- The steering arm of a model vehicle's servo. Owners fit and remove it themselves.
- Datum: the mouth of its hub, on the servo's axis.
- Shaft: 4.8 mm, 20-tooth spline, slightly tapered, ending 3.6 mm above the datum. A 2 × 8 mm pan-head screw (head 3.8 mm across) must enter the shaft by 6.4 mm.
- Link: holes of 1.5 mm at 12.5 and 15.5 mm from the axis. Pull up to 31 N across the arm at the inner hole.
- The link needs the arm's underside at least 3 mm above the datum.
- Knocks, dust, up to 50 °C. 100,000 a year.

The pull is modest, and the spline needs twenty fine teeth inside the hub, which a mould core makes at no extra cost. Acetal is tough and slides well on the link's wire.

The hub is 7.6 mm across, which leaves 1.4 mm of wall round the spline. The socket has a lead-in and the shaft's own taper, so it tightens as the screw draws it down. The screw's head seats 5.2 mm above the datum, in a 4.1 mm recess. That puts 6.4 mm of its thread in the shaft.

The arm starts 3.8 mm up and is 2.8 mm thick. Beside the hub it is 7.7 mm wide: 31 N on 8.7 mm gives 270 N mm / 28 mm³, about 10 MPa. It narrows gently, then tapers to its end at 19 mm, well past the outer hole. At the inner hole the wire presses with 31 / (1.5 × 2.8) = 7 MPa.

Arm and hub alone could neither fit the shaft nor take the link; the cuts do that. The 20-tooth socket is 4.0 mm deep from the datum, with its lead-in and the shaft's taper of 0.5° a side, and leaves 0.4 mm above the shaft's end for drawing down. A 2.2 mm screw hole goes through the 1.2 mm floor above it, and the 4.1 mm recess is 1.4 mm deep from the top. Two 1.5 mm holes go through the arm, 12.5 and 15.5 mm from the axis.

The model, in build123d:

```python
"""The servo's horn. z = 0 is the hub's mouth; the arm points along +X."""

import math
from build123d import *

DRAFT = 0.5
SPLINE_TEETH, SPLINE_D, SPLINE_ROOT, SHAFT_TOP = 20, 4.8, 4.3, 37.4  # the 4.8 mm, 20-tooth servo spline
HORN_Z, ARM_Z, HORN_TOP = 33.8, 37.6, 40.4
HORN_HUB_D, ARM_ROOT_W, ARM_W, ARM_TIP_W = 7.6, 8.0, 6.8, 3.4
ARM_TAPER_END, ARM_REACH = 16.3, 19.0
LINK_R, LINK_PITCH, LINK_D = 12.5, 3.0, 1.5
HORN_SEAT, HORN_RECESS_D, HORN_SCREW_D = 39.0, 4.1, 2.0
UP = (Align.CENTER, Align.CENTER, Align.MIN)


def level(z):
    return Plane.XY.offset(z)


def polar(radius, angle):
    return radius * math.cos(math.radians(angle)), radius * math.sin(math.radians(angle))


def spline_outline(plane):
    step = 360 / SPLINE_TEETH
    corners = ((SPLINE_ROOT, -0.4), (SPLINE_D - 0.04, -0.12), (SPLINE_D - 0.04, 0.12), (SPLINE_ROOT, 0.4))
    with BuildSketch(plane) as outline:
        Polygon(*[polar(d / 2, (k + f) * step) for k in range(SPLINE_TEETH) for d, f in corners], align=None)
    return outline.sketch


def rim(part, z, radius=None):
    """The round edges at one height, or those of one radius there."""
    edges = part.edges().filter_by(GeomType.CIRCLE).filter_by_position(Axis.Z, z - 1e-3, z + 1e-3)
    return edges if radius is None else edges.filter_by(lambda edge: abs(edge.radius - radius) < 0.012)


arm, top = ARM_Z - HORN_Z, HORN_TOP - HORN_Z
with BuildPart() as horn:
    with BuildSketch(level(arm)):
        with BuildLine():
            half = [(0, ARM_ROOT_W / 2), (ARM_TAPER_END, ARM_W / 2), (ARM_REACH, ARM_TIP_W / 2)]
            Polyline(*[(x, -y) for x, y in half], *reversed(half))
            ThreePointArc(half[0], (-ARM_ROOT_W / 2, 0), (0, -ARM_ROOT_W / 2))
        make_face()
    extrude(amount=top - arm)
    fillet(horn.edges().filter_by(Axis.Z).filter_by_position(Axis.X, 1, ARM_REACH), 1.5)
    fillet(horn.faces().sort_by(Axis.Z)[-1].edges(), 0.4)
    Cone(HORN_HUB_D / 2 - 0.05, HORN_HUB_D / 2, arm, align=UP)
    fillet(rim(horn, 0), 0.3)

    # Spline socket with a lead-in, drafted like the shaft; it ends clear of the shaft's top
    extrude(spline_outline(Plane.XY), SHAFT_TOP + 0.4 - HORN_Z, taper=DRAFT, mode=Mode.SUBTRACT)
    Cone(SPLINE_D / 2 + 0.1, SPLINE_ROOT / 2 - 0.1, 0.45, align=UP, mode=Mode.SUBTRACT)

    # Screw hole, recess for the screw's head, and the two link holes
    seat = HORN_SEAT - HORN_Z
    Cylinder(HORN_SCREW_D / 2 + 0.1, seat, align=UP, mode=Mode.SUBTRACT)
    with Locations((0, 0, seat)):
        Cylinder(HORN_RECESS_D / 2, top - seat, align=UP, mode=Mode.SUBTRACT)
    with Locations((LINK_R, 0, arm), (LINK_R + LINK_PITCH, 0, arm)):
        Cylinder(LINK_D / 2, top - arm, align=UP, mode=Mode.SUBTRACT)

result = horn.part
```
